This shaft turns one jaw of a sack gripper through 60 degrees and back, some 300 times an hour. Positions are from its middle.

It runs in two bought flange bearings, bore 25 mm, whose inner rings reach from 171.7 to 205.8 mm on each side. Their middles are at ±186. Two jaw arms, 20 mm thick, sit at ±65. A crank, 15 mm thick, sits at +112. Arms and crank must not slip round, and their angles to each other must be right without setting.

An air cylinder pushes the crank sideways with 1,178 N and makes up to 94 N m, in mid-swing, where the 80 mm crank stands square to it. Each arm hangs about 350 N on the shaft. The shaft must not creep endwise. Nothing may reach beyond ±215. Salty dust. 240 a year.

The bearings take 25 mm, so I start from C45 bar of that size, ground to f7, and need not turn it down. It is cut to 420 mm, faced, chamfered and zinc-plated, at most 0.008 mm thick. That adds up to 0.016 mm to the diameter, and f7 leaves at least 0.020 for it, so the shaft still enters the bearings.

Three keyways, 8 mm wide, 4 deep and 20 long, lie at -65, +65 and +112. All are on one side, so they are milled in one set-up and the levers' angles follow from their own keyways.

The crank is the worst section. The cylinder bends the shaft there with 1,178 x 298 x 74 / 372 = 70 N m, and the arms add 26 at right angles. On the 21 mm left under the keyway that makes 82 MPa, with 52 MPa of torsion. C45 carries both with a wide margin.

A circlip groove, 23.9 mm in diameter, begins at 205.8 mm on each side, just outside the inner rings. The two rings hold the shaft endwise even if a bearing's grub screws loosen.

The model, in CadQuery:

```python
"""Jaw shaft."""

import cadquery as cq

SIDES = (-1, 1)
KEY = {14: (5, 5, 3), 19: (6, 6, 3.5), 20: (6, 6, 3.5), 22: (8, 7, 4), 25: (8, 7, 4), 28: (8, 7, 4), 30: (8, 7, 4)}  # DIN 6885: width, height, depth in the shaft
CIRCLIP = {12: (11.5, 1), 16: (15.2, 1), 20: (19, 1.2), 25: (23.9, 1.2)}  # DIN 471: groove, t
UCFL_I = 16  # height of the bearing's middle
UCFL_B = 34.1  # inner ring's length
UCFL_SHORT = 14.3  # inner ring from the middle to its short end
GRIPPER_W = 340
JAW_SHAFT_D = 25
JAW_SHAFT_L = 420
JAW_ARM_X = 65
JAW_KEY_L = 20
CRANK_X = 112
JAW_KEYS = (-JAW_ARM_X, JAW_ARM_X, CRANK_X)

width, _, sunk = KEY[JAW_SHAFT_D]
groove, t = CIRCLIP[JAW_SHAFT_D]
JAW_CLIP_X, JAW_GROOVE = GRIPPER_W / 2 + UCFL_I - UCFL_SHORT + UCFL_B, t + 0.1

shaft = (
    cq.Workplane("YZ", origin=(-JAW_SHAFT_L / 2, 0, 0))
    .circle(JAW_SHAFT_D / 2)
    .extrude(JAW_SHAFT_L)
    .faces("|X")
    .edges()
    .chamfer(1)
)

keyways = (
    cq.Workplane("XY", origin=(0, 0, JAW_SHAFT_D / 2))
    .pushPoints([(x, 0) for x in JAW_KEYS])
    .slot2D(JAW_KEY_L, width)
    .extrude(-sunk)
)
shaft = shaft.cut(keyways)

for s in SIDES:
    ring = (
        cq.Workplane("YZ", origin=(s * (JAW_CLIP_X + JAW_GROOVE / 2), 0, 0))
        .circle(JAW_SHAFT_D)
        .circle(groove / 2)
        .extrude(JAW_GROOVE / 2, both=True)
    )
    shaft = shaft.cut(ring)

result = shaft
```
